Job: keep fingers off the copper links behind the upper door of the switchboard's supply section, while air still reaches them. An inspector wants to see the links. One per board, 200 a year.

Datum: x from the section's middle, y rearward from the frame's front, z from the floor.

The links stand upright from y 370 rearward, between x -78 and 103, and rise to z 1,880. Below is a steel shelf, its top at z 1,357, reaching back to y 340. The roof is at z 2,000. At each side a strut has its inner face at x ±167, with a screw hole 4.3 across at y 300, z 1,371. Strips beyond the struts are already closed.

The screen is fitted last, from the front, through an opening 345 wide between the shelf and the top frame's rim at z 1,955. A test finger is 12 mm thick.

The opening is 598 mm high, but the screen has to close a height of 643, from the shelf to the roof. It must therefore go in tilted, and that limits its depth.

I bend a plain channel from 2 mm clear polycarbonate, flame-retardant, 334 wide and 635.5 high, with flanges that make it 77 deep. Tilted by 30 degrees it measures 635.5 x 0.866 + 77 x 0.5 = 589 mm, and passes with 9 to spare. Upright again, it stands on the shelf and leaves 7.5 mm under the roof, too little for a 12 mm finger.

The face lies at y 335 to 337, 33 mm before the links. The flanges point forward and lie against the struts, so the two screws at the foot are driven from inside the channel, away from the copper. They also stiffen the tall sheet. Fifteen slots, 80 x 6, near the foot let air in and keep a finger out.

The part in OpenSCAD (millimetres):

```openscad
// Upper link screen.

$fn = 96;

NARROW = 425;
HEIGHT = 2000;
THICK = 2;
CLEAR = 6.5;
STRUT_REACH = 45.5;
STRUT_HOLE_DROP = 16;
COMB_Z = 1387;
INCOMER_SHELF_Z = 1357;
INCOMER_SHELF_END = 340;
LINK_SCREEN_SCREW_Y = 300;

// foot, top and strut
foot = INCOMER_SHELF_Z;
top = HEIGHT - 7.5;
strut = COMB_Z;

// middle lines of the sheet
half = NARROW / 2 - STRUT_REACH - THICK / 2;
front = LINK_SCREEN_SCREW_Y - 40;
face = INCOMER_SHELF_END - 2 * THICK;

bend = THICK;  // inside radius
eps = 0.01;

function row(count, pitch, middle = 0) =
    [for (k = [0 : count - 1]) middle + (k - (count - 1) / 2) * pitch];

// Rectangle from y = start to y = end, with its two corners at the end rounded
module round_backed(half_width, start, end, r) {
    hull() {
        translate([-half_width, start])
            square([2 * half_width, end - r - start]);
        for (side = [-1, 1])
            translate([side * (half_width - r), end - r])
                circle(r);
    }
}

module folded_sheet() {
    linear_extrude(top - foot)
        difference() {
            round_backed(half + THICK / 2, front, face + THICK / 2, bend + THICK);
            round_backed(half - THICK / 2, front - eps, face - THICK / 2, bend);
        }
}

module slot(length, width) {
    hull()
        for (side = [-1, 1])
            translate([side * (length - width) / 2, 0])
                circle(d = width);
}

// Keeps fingers from the links behind the supply section's upper door.
// x and y run from the brief's datum; z = 0 is the screen's foot, 1357 above the floor.
module link_screen() {
    difference() {
        folded_sheet();

        translate([0, LINK_SCREEN_SCREW_Y, strut - STRUT_HOLE_DROP - foot])
            rotate([0, 90, 0])
                cylinder(d = CLEAR, h = NARROW, center = true);

        for (x = row(3, 95), z = row(5, 20, 80))
            translate([x, face, z])
                rotate([90, 0, 0])
                    linear_extrude(THICK + 2 * eps, center = true)
                        slot(80, 6);
    }
}

link_screen();
```
